The deck closes a rover's hull and carries its payload rails. Datum is the middle axle, x rearward.

Below: a 958 × 428 mm rim centred at x −10, with 24 M5 threads, nine a side at y ±201, 111 mm apart, and three an end at x −10 ±466, 115 mm apart.

Above:
- two slotted rails, 40 mm wide, 980 mm long, centred at x 0, y ±160, taking M8 slot nuts anywhere;
- a welded battery box, 364 × 276 mm, at x 262; the batteries passing through measure 290 × 229 mm, centred at x 251;
- a main switch at (−228, 12): 44 mm body, four M4 on a 48 mm square;
- a socket block at (−92, 58): three sockets 40 mm apart, eight M4 at x ±21 and ±63, y ±20;
- an M12 vent at (−290, −26).

Below hang M4 units at (−30, 88), (22, 88), (−209, 62) and (−161, 62).

Payload is 50 kg. Rain and mud. Fifty a year.

The rails reach over the rim at both ends, so they act as the beams and the deck need only hold them down and keep water out. That allows 3 mm 5052 sheet, laser-cut flat with every opening in one pass. Folded edges would add nothing here, since the rim already supports the border.

The outline matches the rim, with 6 mm corners. Each rail gets six M8 clearance holes, 164 mm apart, for screws driven from below, which leaves its top slot free for the payload.

The battery hatch is 348 × 260 mm. That leaves an 8 mm ledge inside the box's outer faces for its walls to stand on, and room to lift the batteries out.

The three sockets share one 26 mm wide slot. The switch's screws go into clinch nuts, so it comes off from above. The hanging units use flush studs, which the powder coat seals over once the box is welded on.

The part in FreeCAD (millimetres):

```python
"""Deck. x = 0 is the middle axle, y = 0 the hull's middle, and z = 0 the deck's underside."""

import FreeCAD as App
import Part
from FreeCAD import Vector

FRONT_X, REAR_X, HULL_Y = -485, 465, 210
FRAME_OVER = 4
CLEAR = {3: 3.4, 4: 4.5, 5: 5.5, 6: 6.6, 8: 9, 10: 11}
CLINCH_HOLE = {4: 5.4, 5: 6.4, 8: 10.5}  # self-clinching nuts
DECK_T = 3
DECK_L, DECK_W, DECK_X = REAR_X - FRONT_X + 2 * FRAME_OVER, 2 * (HULL_Y + FRAME_OVER), (FRONT_X + REAR_X) / 2
DECK_EDGE, DECK_SIDE_PITCH, DECK_END_PITCH = 13, 111, 115
DECK_SCREWS = [(DECK_X + k * DECK_SIDE_PITCH, s * (DECK_W / 2 - DECK_EDGE)) for s in (-1, 1) for k in range(-4, 5)] + [
    (DECK_X + s * (DECK_L / 2 - DECK_EDGE), k * DECK_END_PITCH) for s in (-1, 1) for k in (-1, 0, 1)]
RAIL_W = 40
RAIL_Y = 160
RAIL_BOLTS = [DECK_X + 164 * (k - 2.5) for k in range(6)]
BOX_X = 262
BOX_L = 364
BOX_PLAY = 2
BOX_W = 2 * (RAIL_Y - BOX_PLAY) - RAIL_W
HATCH_RIM = 8
SWITCH_AT = (-228, 12)
SWITCH_HOLE = 46
SWITCH_PITCH = 48
BLOCK_AT = (-92, 58)
BLOCK_W = 54
BLOCK_WAY = 26
SOCKET_PITCH = 40
BLOCK_EDGE, BLOCK_PITCH = 7, 42  # two rows of screws from under the deck press the gasket all round
BLOCK_SCREWS = [((k - 1.5) * BLOCK_PITCH, s * (BLOCK_W / 2 - BLOCK_EDGE)) for k in range(4) for s in (-1, 1)]
VENT_AT, PORT_HOLE = (-290, -26), 12.5  # for the M12 x 1.5 vent
DOCK_AT = (-4, 88)
DOCK_EARS = 52
CHARGE_FUSE_AT, CHARGE_FUSE_EARS = (-185, 62), 48
DECK_STUDS = [(x + s * ears / 2, y) for (x, y), ears in ((DOCK_AT, DOCK_EARS), (CHARGE_FUSE_AT, CHARGE_FUSE_EARS)) for s in (-1, 1)]


def corners(across, high):
    return [(i * across / 2, j * high / 2) for i in (-1, 1) for j in (-1, 1)]


def rounded_plate(x, length, width, radius):
    plate = Part.makeBox(length, width, DECK_T, Vector(x - length / 2, -width / 2, 0))
    upright = [e for e in plate.Edges if e.BoundBox.ZLength > DECK_T / 2]
    return plate.makeFillet(radius, upright)


def slot(at, pitch, width):
    x, y = at
    a, r = pitch / 2, width / 2
    wire = Part.Wire([
        Part.LineSegment(Vector(x - a, y - r, 0), Vector(x + a, y - r, 0)).toShape(),
        Part.Arc(Vector(x + a, y - r, 0), Vector(x + a + r, y, 0), Vector(x + a, y + r, 0)).toShape(),
        Part.LineSegment(Vector(x + a, y + r, 0), Vector(x - a, y + r, 0)).toShape(),
        Part.Arc(Vector(x - a, y + r, 0), Vector(x - a - r, y, 0), Vector(x - a, y - r, 0)).toShape(),
    ])
    return Part.Face(wire).extrude(Vector(0, 0, DECK_T))


def holes(diameter, points, at=(0, 0)):
    return [Part.makeCylinder(diameter / 2, DECK_T, Vector(at[0] + x, at[1] + y, 0)) for x, y in points]


deck = rounded_plate(DECK_X, DECK_L, DECK_W, 6)
cuts = [rounded_plate(BOX_X, BOX_L - 2 * HATCH_RIM, BOX_W - 2 * HATCH_RIM, 6)]  # battery hatch
cuts += holes(CLEAR[5], DECK_SCREWS)
cuts += holes(CLEAR[8], [(x, s * RAIL_Y) for x in RAIL_BOLTS for s in (-1, 1)])
cuts += holes(SWITCH_HOLE, [SWITCH_AT])
cuts += holes(CLINCH_HOLE[4], corners(SWITCH_PITCH, SWITCH_PITCH), SWITCH_AT)
cuts.append(slot(BLOCK_AT, 2 * SOCKET_PITCH, BLOCK_WAY))
cuts += holes(CLEAR[4], BLOCK_SCREWS, BLOCK_AT)
cuts += holes(PORT_HOLE, [VENT_AT])
cuts += holes(4, DECK_STUDS)  # flush clinch studs, whose heads the powder coat seals over

result = deck.cut(cuts)
Part.show(result)
```
